Rubber mounts separate a transformer's core from its case, so a conductor must join them for safety. Datum: the upper bolt, on the top face of a steel arm fixed to the core; x points to the case's side.

- Upper joint: M6 bolt at x = 0, z = 0.
- Lower joint: M6 bolt at x = 45 mm, on the case's deck at z = -125.5 mm. The deck is flat as far as x = 56 mm.
- Width: a steel channel lies 12 mm behind the bolts' line, and a conduit opening begins 13 mm in front of it.
- The core moves on its rubber by a millimetre or so and hums at 120 Hz; the part must not pass this on.
- Earth fault: 2 kA for 2 s at worst. Otherwise no current.
- Warm indoor air. One per transformer, 2,000 a year.

The part must carry a large current briefly and yet be limp. A thin, wide strip of soft copper does both: 20 x 0.8 mm gives 16 mm², and the small thickness keeps it flexible. The width fits between channel and conduit.

A straight run would pull on the bolts when the core moves. The strip therefore leaves the upper bolt outward, turns down and slightly back, and turns outward again to the deck. The two bows have a 15 mm inside radius, almost 19 thicknesses, so they flex without a sharp crease. The lower end stops at x = 55 mm, on the flat of the deck.

It is laser cut with two 6.6 mm holes, and the bows are rolled. Tin keeps the joints bright.

The worst fault puts 125 A/mm² through it. After 2 s it would reach roughly 310 °C. Copper survives that, but tin melts at 232 °C, so the strap must be replaced after such a fault.

The model, in OpenSCAD:

```openscad
// Earth strap. Bridges the rubber mounts, with two easy bows that let them give. Origin: under its upper end, at the bolt.

$fn = 96;

DECK_Z = 83.5;
CORE_Z = 200; // underside of the lower yoke
CLAMP_T = 4;
ARM_T = 5;
STRAP_W = 20;
STRAP_T = 0.8;
STRAP_KNEE = 45;
STRAP_ANKLE = 18;
STRAP_RUN = 45;
STRAP_R = 15;
CLEAR_6 = 6.6;
STRIP_Z = CORE_Z + CLAMP_T;
eps = 0.01;

top = STRAP_T / 2;
foot = DECK_Z + STRAP_T / 2 - STRIP_Z - ARM_T;
strap_line = [
    [-STRAP_W / 2, top],
    [STRAP_KNEE, top],
    [STRAP_ANKLE, foot],
    [STRAP_RUN + STRAP_W / 2, foot]
];

function unit(v) = v / norm(v);
function left(v) = [-v.y, v.x];

// Arc that rounds corner b between a and c, shifted to the left by shift.
function bend(a, b, c, r, shift) =
    let (
        u = unit(b - a),
        v = unit(c - b),
        side = sign(u.x * v.y - u.y * v.x),
        turn = acos(u * v),
        inward = side * left(u),
        centre = b - u * r * tan(turn / 2) + inward * r,
        start = atan2(-inward.y, -inward.x),
        steps = ceil($fn * turn / 360)
    )
    [for (i = [0 : steps])
        let (angle = start + side * turn * i / steps)
        centre + (r - side * shift) * [cos(angle), sin(angle)]];

// One edge of the section, from the first end of the middle line to the last.
function edge(middle, r, shift) =
    let (n = len(middle))
    concat(
        [middle[0] + shift * left(unit(middle[1] - middle[0]))],
        [for (i = [1 : n - 2])
            each bend(middle[i - 1], middle[i], middle[i + 1], r, shift)],
        [middle[n - 1] + shift * left(unit(middle[n - 1] - middle[n - 2]))]
    );

// Section of sheet or wire that follows the corners of its middle line.
module bent_section(middle, thick, inside) {
    r = inside + thick / 2;
    upper = edge(middle, r, thick / 2);
    lower = edge(middle, r, -thick / 2);
    polygon(concat(upper, [for (i = [len(lower) - 1 : -1 : 0]) lower[i]]));
}

module strap() {
    difference() {
        rotate([90, 0, 0])
            linear_extrude(height = STRAP_W, center = true)
                bent_section(strap_line, STRAP_T, STRAP_R);

        for (p = [[0, 0, top], [STRAP_RUN, 0, foot]])
            translate(p)
                cylinder(d = CLEAR_6, h = STRAP_T + 2 * eps, center = true);
    }
}

strap();
```
